- Protects the top of a lithium pouch cell in a small flying toy against rubbing and against stray contact with the battery plug and leads that lie above it.
- Cell: top face 31 x 17 mm, its long edges rounded to 1.2 mm, thin foil skin, warm in use. Datum: the middle of that face.
- Above the face: plastic bars, 0.5 mm away. The cell slides in lengthwise under them, and comes out again whenever the user changes it.
- The cell is pressed lengthwise against a lip at one end; nothing may stick out past the cell's ends.
- It is put on by hand before the cell goes in, and must stay on for the cell's life.
- Mass counts: well under 0.5 g.
- Required: 200,000 a year.

Half a millimetre is all the room there is once the cell lies in place, and the bars can rub it at every change. A self-adhesive PET film of 0.1 mm leaves 0.4 mm free. It insulates, and it resists scuffing better than paper would.

The film is 28 x 13.6 mm. That leaves 1.5 mm of the cell bare at each end, so a film stuck on slightly askew lengthwise still does not reach past the ends. At the sides the film keeps to the flat between the cell's rounded edges, which is only 17 - 2 x 1.2 = 14.6 mm wide. A film of 16.5 mm, nearly the cell's full width, would hang 0.95 mm over each edge, and PET of 0.1 mm is too stiff to stay stuck round a 1.2 mm radius: its sides and corners would lift and catch on the bars. The width of 13.6 mm leaves 0.5 mm of the flat at each side for a film stuck on askew. The corners are rounded to 1.5 mm, because a square corner is where a film starts to peel as it slides past the bars.

Die cutting from a roll makes the outline in one stroke, and the pieces arrive on their liner ready to stick. The film weighs about 28 x 13.6 x 0.1 mm x 1.4 g/cm³ = 0.05 g.

CAD program (CadQuery, mm):

```python
"""Insulator."""

import cadquery as cq

CELL_L = 31
CELL_W = 17
CELL_ROUND = 1.2  # radius of the cell's long edges; the film keeps to the flat between them
FILM_L, FILM_W, FILM_T, FILM_ROUND = CELL_L - 3, CELL_W - 2 * CELL_ROUND - 1, 0.1, 1.5

result = (
    cq.Workplane("XY")
    .rect(FILM_L, FILM_W)
    .extrude(FILM_T)
    .edges("|Z")
    .fillet(FILM_ROUND)
)
```
